- Closes the rear of a robot's roll gear housing, and carries the roll motor and its reducer at the right gear distance.
- Datum: the housing's rear face and the roll axis; angles from the robot's left, upward. The drive axis lies 97.5 away at 172°.
- Housing openings: 130 round the roll axis, 88 round the drive axis. Both hold grease.
- M4 threads: on a 137.5 circle round the roll axis at -128, -68, -8, 52 and 106°; on a 49 radius round the drive axis at 100, 172 and 250°. Dowels of 4 on the 137.5 circle at -96 and 80°.
- Reducer: flange 84 × 4, front face 2 ahead of the datum, twelve M3 on 76.
- Motor: 60 square, pilot 50, four M4 on 70, shaft 30 long, ending 18 ahead of the datum.
- A standing sleeve of 85, with four M4 on 102, is held from behind.
- Drive reaction 53 N m at peak. 2,000 a year.

Gear distance decides the accuracy here, so the reducer seat, motor pilot and sleeve bore all belong to one piece, set by two dowels. One dowel has a reamed hole. The other stands in a slot that points at the first, so that small errors in their spacing don't jam the plate.

The outline wraps two circles, 74.5 and 54 in radius. That covers both grease openings and leaves 5 mm outside the screw centres at the drive end. The shaft's reach puts the motor face 12 behind the housing, and that becomes the thickness.

I cast it in A356 in a gravity die, with both large holes cast in, and mill both sides. The reducer sits 2 deep in an 84 seat. Its M3 holes and the motor's M4 holes are blind, about 9 deep in the 10 that remain there, so no grease leaks along a screw. At peak the twelve M3 screws share 53 / 0.038 = 1.4 kN.

CAD program (CadQuery, mm):

```python
"""Roll plate. x points forward, y to the robot's left and z up; the housing's rear face lies at x = 156, and the roll axis at y = 0, z = 200."""

import math
import cadquery as cq


def polar(radius, degrees, centre=(0, 0)):
    return centre[0] + radius * math.cos(math.radians(degrees)), centre[1] + radius * math.sin(math.radians(degrees))


def bolt_circle(d, count, start=0, centre=(0, 0)):
    return [polar(d / 2, start + 360 * k / count, centre) for k in range(count)]


ELBOW_OFFSET = 200
DRAFT = math.tan(math.radians(1.5))
ALLOY_STOCK = 2
SLOT_PLAY = 0.02  # the second dowel of a pair stands in a slot that points at the first
DRILL_POINT = 140
WAVE_FLANGE = 84
WAVE_CIRCLE = 76
WAVE_BOLTS = 12
ROLL_REAR_SEAL_D = 85
ROLL_AXIS = (0, ELBOW_OFFSET)
BARREL_R = 74.5
BARREL_REAR = 156
GEAR_MODULE, ROLL_TEETH, ROLL_PINION_TEETH = 1.5, 80, 50
ROLL_MOTOR_PILOT, ROLL_MOTOR_CIRCLE = 50, 70
ROLL_MOTOR_R = 54
ROLL_MOTOR_ANGLE = 172
ROLL_MOTOR_DISTANCE = GEAR_MODULE * (ROLL_TEETH + ROLL_PINION_TEETH) / 2
ROLL_MOTOR_AT = polar(ROLL_MOTOR_DISTANCE, ROLL_MOTOR_ANGLE, ROLL_AXIS)
ROLL_PLATE_REAR, ROLL_PLATE_CIRCLE = 144, 137.5
ROLL_PLATE_SCREWS = [polar(ROLL_PLATE_CIRCLE / 2, a, ROLL_AXIS) for a in (-128, -68, -8, 52, 106)] + [polar(49, a, ROLL_MOTOR_AT) for a in (100, 172, 250)]
ROLL_PLATE_DOWELS = [polar(ROLL_PLATE_CIRCLE / 2, a, ROLL_AXIS) for a in (-96, 80)]
ROLL_REDUCER_SEAT = BARREL_REAR - 2
ROLL_REDUCER_SCREWS = bolt_circle(WAVE_CIRCLE, WAVE_BOLTS, 0, ROLL_MOTOR_AT)
ROLL_MOTOR_SCREWS = bolt_circle(ROLL_MOTOR_CIRCLE, 4, 45, ROLL_MOTOR_AT)
SLEEVE_SCREWS = bolt_circle(102, 4, 45, ROLL_AXIS)


def plate_outline(x):
    """The band round the roll axis and the motor; it narrows to the rear by the draft."""
    by = DRAFT * (BARREL_REAR + ALLOY_STOCK - x)
    big, small = BARREL_R - by, ROLL_MOTOR_R - by
    a = ROLL_MOTOR_ANGLE
    b = math.degrees(math.acos((big - small) / ROLL_MOTOR_DISTANCE))

    def barrel(angle):
        return polar(big, angle, ROLL_AXIS)

    def motor(angle):
        return polar(small, angle, ROLL_MOTOR_AT)

    return (
        cq.Workplane("YZ", origin=(x, 0, 0))
        .moveTo(*barrel(a + b))
        .lineTo(*motor(a + b))
        .threePointArc(motor(a + b / 2), motor(a))
        .threePointArc(motor(a - b / 2), motor(a - b))
        .lineTo(*barrel(a - b))
        .threePointArc(barrel(a - (b + 180) / 2), barrel(a - 180))
        .threePointArc(barrel(a + (b + 180) / 2), barrel(a + b))
        .close()
        .val()
    )


def drilled(x, points, d, depth, core, full, from_rear=False):
    """Drilled holes from x down: core to depth, with a drill point, and d to the full depth of thread or reaming."""
    tip = depth + core / 2 / math.tan(math.radians(DRILL_POINT / 2))
    section = [(0, -tip), (core / 2, -depth), (core / 2, -full), (d / 2, -full), (d / 2, 0), (0, 0)]
    drill = cq.Workplane("XZ").polyline(section).close().revolve(360, (0, 0, 0), (0, 1, 0))
    if from_rear:
        drill = drill.rotate((0, 0, 0), (1, 0, 0), 180)
    tool = drill.val()
    return cq.Workplane("YZ", origin=(x, 0, 0)).pushPoints(points).eachpoint(lambda loc: tool.moved(loc), True)


front = cq.Workplane("YZ", origin=(BARREL_REAR, 0, 0))

plate = cq.Workplane(obj=cq.Solid.makeLoft([plate_outline(BARREL_REAR), plate_outline(ROLL_PLATE_REAR)], True))

# reducer seat
plate = plate.copyWorkplane(front).pushPoints([ROLL_MOTOR_AT]).circle(WAVE_FLANGE / 2).cutBlind(ROLL_REDUCER_SEAT - BARREL_REAR)
plate = plate.faces(">X").edges("%CIRCLE").edges(cq.selectors.RadiusNthSelector(0)).chamfer(0.3)

# motor pilot, sleeve bore and plate screws
plate = plate.copyWorkplane(front).pushPoints([ROLL_MOTOR_AT]).hole(ROLL_MOTOR_PILOT)
plate = plate.copyWorkplane(front).pushPoints([ROLL_AXIS]).hole(ROLL_REAR_SEAL_D)
plate = plate.copyWorkplane(front).pushPoints(ROLL_PLATE_SCREWS).hole(4.5)

# dowel slot
plate = (
    plate.copyWorkplane(front)
    .pushPoints(ROLL_PLATE_DOWELS[1:])
    .slot2D(5, 4 + SLOT_PLAY, ROLL_MOTOR_ANGLE - 90)
    .cutBlind(-9)
)

# reducer screws, dowel, motor screws and sleeve screws
plate = (
    plate.cut(drilled(ROLL_REDUCER_SEAT, ROLL_REDUCER_SCREWS, 3, 8.5, core=2.5, full=7))
    .cut(drilled(BARREL_REAR, ROLL_PLATE_DOWELS[:1], 4, 9, core=3.8, full=8))
    .cut(drilled(ROLL_PLATE_REAR, ROLL_MOTOR_SCREWS, 4, 8.5, core=3.3, full=7.2, from_rear=True))
    .cut(drilled(ROLL_PLATE_REAR, SLEEVE_SCREWS, 4, 10.4, core=3.3, full=9, from_rear=True))
)

result = plate
```
